Seal the rear cover of a motor to IP65. The cover seats metal to metal on the housing, so the squeeze doesn't depend on how hard the screws are tightened. z = 0 is that seat.

The housing has a recess 1.5 mm deep. From the axis its outer edge runs 27 mm out on all four sides. At each corner it steps in to 21.7 mm, to pass inside the cover screws at (±24, ±24). Outer corners have a 2 mm radius, the stepped ones 2.3 mm. The ledge at its bottom is 2.1 to 3 mm wide along the sides and 1.5 mm at the screws; inside it is an open bay with leads. A tongue on the cover follows the same line, about 3 mm wide, and enters the recess by 0.5 mm.

The motor gets hot, up to about 100 °C, and the cover may be opened for service. 20,000 a year.

With the cover seated, 1.5 - 0.5 = 1.0 mm of height is left between tongue and ledge. A 1.5 mm sheet is then squeezed by a third, enough to seal with little force on the cover. Solid rubber would need far more force for the same squeeze.

I choose closed-cell silicone sponge: it doesn't soak up water, stands the heat and springs back after the cover has been opened. A flat ring like this is cut from sheet on a steel-rule die.

The outline follows the recess 0.1 mm inside its edge, so it drops in and is held in place without glue. The band is 3.1 mm wide all round, to match the tongue and be easy to handle. Its inner edge overhangs the ledge everywhere, and the narrowest contact is about 1.4 mm, beside the screws. That is where a leak would show first in the water test.

CAD program (build123d, mm):

```python
"""Cover gasket. Here z = 0 is its underside, which lies on the recess's ledge, 1.5 mm below the cover's seat."""

import math
from build123d import *

COVER_SCREW_AT = 24
RECESS = 27
RECESS_R = 2
SCREW_LAND_R = 2.3
GASKET_T, GASKET_W, GASKET_PLAY = 1.5, 3.1, 0.1


def turned(point, degrees):
    c, s = math.cos(math.radians(degrees)), math.sin(math.radians(degrees))
    return point[0] * c - point[1] * s, point[0] * s + point[1] * c


def rounded(corners, z=0):
    """A sketch from corners (x, y, radius)."""
    with BuildSketch(Plane.XY.offset(z)) as shape:
        Polygon(*[c[:2] for c in corners], align=None)
        for radius in {c[2] for c in corners} - {0}:
            spots = [c[:2] for c in corners if c[2] == radius]
            fillet([v for v in shape.vertices() if any(math.dist((v.X, v.Y), s) < 1e-4 for s in spots)], radius)
    return shape.sketch


def recess_corners(inset):
    """The outline of the gasket's recess, which passes inside the four screws, or a line set in from it."""
    side, land = RECESS - inset, COVER_SCREW_AT - SCREW_LAND_R - inset
    tip = max(RECESS_R - inset, 0.5)
    quarter = [((side, land), tip), ((land, land), min(SCREW_LAND_R + inset, side - land - tip - 0.2)), ((land, side), tip)]
    return [(*turned(p, 90 * k), r) for k in range(4) for p, r in quarter]


with BuildPart() as gasket:
    with BuildSketch():
        add(rounded(recess_corners(GASKET_PLAY)))
        add(rounded(recess_corners(GASKET_PLAY + GASKET_W)), mode=Mode.SUBTRACT)
    extrude(amount=GASKET_T)

result = gasket.part
```
